Design a flat lid for a sealed controller housing on a forestry machine. The housing's rim is 200 x 100 mm, with M4 threads at x ±93, y ±43 from the middle. An O-ring in the rim stands 0.5 mm proud and seals against the lid.

Four cable sockets go in the lid. Each has an M25 x 1.5 thread and a 28 mm hexagon; the plugs' nuts are 27 mm across and are turned by hand. Leads run from each socket to its connector on the board below: sensors at (-74, 0), near valves (21, -29), far valves (21, 29), supply (73, -8). A mechanic must be able to lift the lid with the leads still on.

Rain, snow, oil mist and vibration. 120 pieces a year.

A lead straight up from its connector would be too short to let the lid rise. So no socket stands over its own connector. In a row at x -69, -23, 23 and 69 they serve near valves, supply, sensors and far valves. Each lead then runs at least 56 mm sideways, and that length lets the lid lift.

The 46 mm pitch leaves 19 mm between the plugs' nuts for fingers.

The plate is 10 mm 6061-T6. That gives each socket more than six turns of thread, and it keeps the lid stiff over the 186 mm between screws, where the O-ring pushes back. Its underside is plain and flat for the seal. The outline is laser-cut with 3 mm corners; the four 4.5 mm screw holes are drilled and the socket holes tapped. It is anodised.

The part in FreeCAD (millimetres):

```python
"""Module lid."""

import FreeCAD as App
import Part
from FreeCAD import Vector

FAR, NEAR = 1, -1
SIDES = (FAR, NEAR)
CASE = (200, 100, 52)
CASE_SCREWS = (93, 43)
LID_T = 10
SOCKETS = {"near valves": -69, "supply": -23, "sensors": 23, "far valves": 69}  # along the lid; none stands over its own connector on the board, so that the leads let the lid be lifted
SOCKET_THREAD = 25
CLEARANCE = {3: 3.4, 4: 4.5, 5: 5.5, 6: 6.6, 8: 9, 10: 11, 12: 13.5, 14: 15.5, 16: 17.5, 18: 18.5, 30: 30.5}


def holes(diameter, *places):
    """Round cutters through the lid."""
    return [Part.makeCylinder(diameter / 2, LID_T, Vector(x, y, 0)) for x, y in places]


CASE_CORNERS = [(a * CASE_SCREWS[0], b * CASE_SCREWS[1]) for a in SIDES for b in SIDES]

lid = Part.makeBox(CASE[0], CASE[1], LID_T, Vector(-CASE[0] / 2, -CASE[1] / 2, 0))
upright = [e for e in lid.Edges if abs(e.Vertexes[0].Z - e.Vertexes[-1].Z) > LID_T / 2]
lid = lid.makeFillet(3, upright)
lid = lid.cut(holes(CLEARANCE[4], *CASE_CORNERS) + holes(SOCKET_THREAD, *[(x, 0) for x in SOCKETS.values()]))

result = lid
Part.show(result)
```
